A driverless truck carries its navigation sensor on a portal above the driver's view. This is the portal's left post, looking toward the fork tips.

- It stands on a cranked foot, whose level top face is 150 x 50 mm and 880 mm above the floor. The 150 lies along the truck. A cap plate starts at 1,790.
- Some fifteen leads of 4 to 8 mm run up inside.
- An emergency stop button with an M22 x 1.5 barrel, 24 mm long, sits in the outer face at 1,036. Its lead also runs inside.
- A touch screen is mounted on the rear face; its cable enters at 1,300.
- People will grab the top: 500 N in any direction. The sensor, which looks out at 2,040, should move less than 2 mm.
- 300 a year.

The post is a cable duct as much as a support, so it is a closed box section, sawn square to 910 mm and welded at both ends. It matches the foot at 150 x 50 mm.

With a 5 mm wall in S235, the inside is 140 x 40 mm. That leaves 21 mm behind the stop button's barrel and plenty of room beside it for the leads. The wall also gives the M22 x 1.5 thread just over three turns, so the button screws straight into the steel.

Strength is no issue: 500 N sideways at the top gives 500 x 910 / 31,100 = 15 MPa. It bends by 500 x 910³ / (3 x 210,000 x 779,000) = 0.8 mm, even if this post stands alone. Its top then tilts by 500 x 910² / (2 x 210,000 x 779,000) = 0.0013 rad, which adds 0.3 mm at the sensor, 250 mm higher. That makes 1.1 mm of the 2 allowed.

The button's hole is in the outer wall only, 156 mm from the lower end. A 16 mm hole in the rear wall, 420 mm up, takes the screen's cable.

CAD program (OpenSCAD, mm):

```openscad
// The left post. Its origin is the middle of its lower end, 880 mm above the floor; +x points to the fork tips, +y outward.

$fn = 96;

MAST_DEPTH = 150;
MAST_W = 50;
MAST_WALL = 5;
MAST_CORNER_R = 10;
KNEE_TOP_Z = 880;
CAP_T = 10;
HEAD_Z = 1800;
SCREEN_Z = 1300;
STOP_Z = 1036;
BUTTON_D = 22;
UPRIGHT_L = HEAD_Z - CAP_T - KNEE_TOP_Z;

module rounded_rectangle(depth, width, radius) {
    offset(r = radius)
        square([depth - 2 * radius, width - 2 * radius], center = true);
}

module box_section(depth, width, wall, radius) {
    difference() {
        rounded_rectangle(depth, width, radius);
        rounded_rectangle(depth - 2 * wall, width - 2 * wall, radius - wall);
    }
}

module far_upright() {
    difference() {
        linear_extrude(height = UPRIGHT_L)
            box_section(MAST_DEPTH, MAST_W, MAST_WALL, MAST_CORNER_R);

        // M22 x 1.5
        translate([0, 0, STOP_Z - KNEE_TOP_Z])
            rotate([-90, 0, 0])
                cylinder(d = BUTTON_D, h = MAST_W);

        // the screen's cable
        translate([0, 0, SCREEN_Z - KNEE_TOP_Z])
            rotate([0, -90, 0])
                cylinder(d = 16, h = MAST_DEPTH);
    }
}

far_upright();
```
